On the front end of a servo's 9.44 mm output shaft, this piece joins a crank arm and a stop plate to the shaft and passes 3.4 N m between them. Distances count forward from the fixed bearing's front end. A 0.8 mm thrust washer lies on that end and needs 0.3 mm of float. The stop plate, with a 14.2 mm bore, occupies 4.5 to 6 mm; the arm, with a 17.5 mm bore, occupies 9 to 12 mm. Both have four holes for M2.5 at 11.3 mm radius. The shaft has a 3 mm cross hole at 14.3 mm, for a spring pin 16 mm long, and ends at 24 mm. The arm must be mountable in four directions, a quarter turn apart. Annual quantity is 400.

Three diameters in a row do the locating. A 14 mm pilot, 4.9 mm long, centres the stop plate and runs against the thrust washer. A 28.6 × 3 mm flange fills the space between plate and arm. A 17.44 mm boss, 8 mm long, centres the arm.

Four M2.5 threads go through the flange on a square pattern, so the arm can be turned by 90° at installation. The same screws pass on through the stop plate to nuts behind it.

Torque goes into the shaft by a 3 mm cross pin, 0.8 mm clear of the arm's front. In the boss wall, 3.25 mm each side, the pin bears with 267 N, or 267 / (3 × 3.25) = 27 MPa. Aluminium 6061 takes that easily, and is turned from bar, then drilled and tapped in a jig. The bore is 9.5 mm, so the hub slides onto the shaft.

The part in OpenSCAD (millimetres):

```openscad
// Hub. z runs forward from the pilot's rear face, which lies 1.1 in front of the bearing's front end; names in _Y count rearward from that end.

$fn = 96;

M25 = 2.5;
PLAY = 0.06;
EDGE = 0.3;
SHEET = 2;
WALL_Y = 3;
SHAFT_D = 9.5;
ARM_Y = -9;
ARM_SCREW_R = 11.3;
BOSS_D = 17.5;
BOSS_L = 8;
HUB_FLANGE_D = 28.6;
HUB_FLANGE_T = 3;
HUB_PILOT_D = 14;
CROSS_PIN_D = 3;
HUB_PIN_Y = -14.3;
HUB_PIN_TURN = 45;
FRONT_BUSH_L = 5;
HUB_FLOAT = 0.3;
THRUST_WASHER = [9.7, 15.9, 0.8];
BUSH_END_Y = WALL_Y + SHEET - FRONT_BUSH_L;
HUB_Y = BUSH_END_Y - THRUST_WASHER[2] - HUB_FLOAT;
HUB_PILOT_L = HUB_Y - ARM_Y - HUB_FLANGE_T;
HUB_PIN_Z = HUB_Y - HUB_PIN_Y;
eps = 0.01;

// The half section of the turned piece; its outer corners and both mouths of the bore are chamfered.
module half_section() {
    pilot_r = HUB_PILOT_D / 2;
    flange_r = HUB_FLANGE_D / 2;
    boss_r = (BOSS_D - PLAY) / 2;
    bore_r = SHAFT_D / 2;
    flange_top = HUB_PILOT_L + HUB_FLANGE_T;
    top = flange_top + BOSS_L;

    polygon([
        [pilot_r - EDGE, 0],
        [pilot_r, EDGE],
        [pilot_r, HUB_PILOT_L],
        [flange_r - EDGE, HUB_PILOT_L],
        [flange_r, HUB_PILOT_L + EDGE],
        [flange_r, flange_top - EDGE],
        [flange_r - EDGE, flange_top],
        [boss_r, flange_top],
        [boss_r, top - EDGE],
        [boss_r - EDGE, top],
        [bore_r + EDGE, top],
        [bore_r, top - EDGE],
        [bore_r, EDGE],
        [bore_r + EDGE, 0]
    ]);
}

module hub() {
    difference() {
        rotate_extrude() half_section();

        for (i = [0:3])
            rotate([0, 0, HUB_PIN_TURN + i * 90])
                translate([ARM_SCREW_R, 0, HUB_PILOT_L - eps])
                    cylinder(d = M25, h = HUB_FLANGE_T + 2 * eps);

        translate([0, 0, HUB_PIN_Z])
            rotate([0, 90, 0])
                cylinder(d = CROSS_PIN_D, h = 2 * BOSS_D, center = true);
    }
}

hub();
```
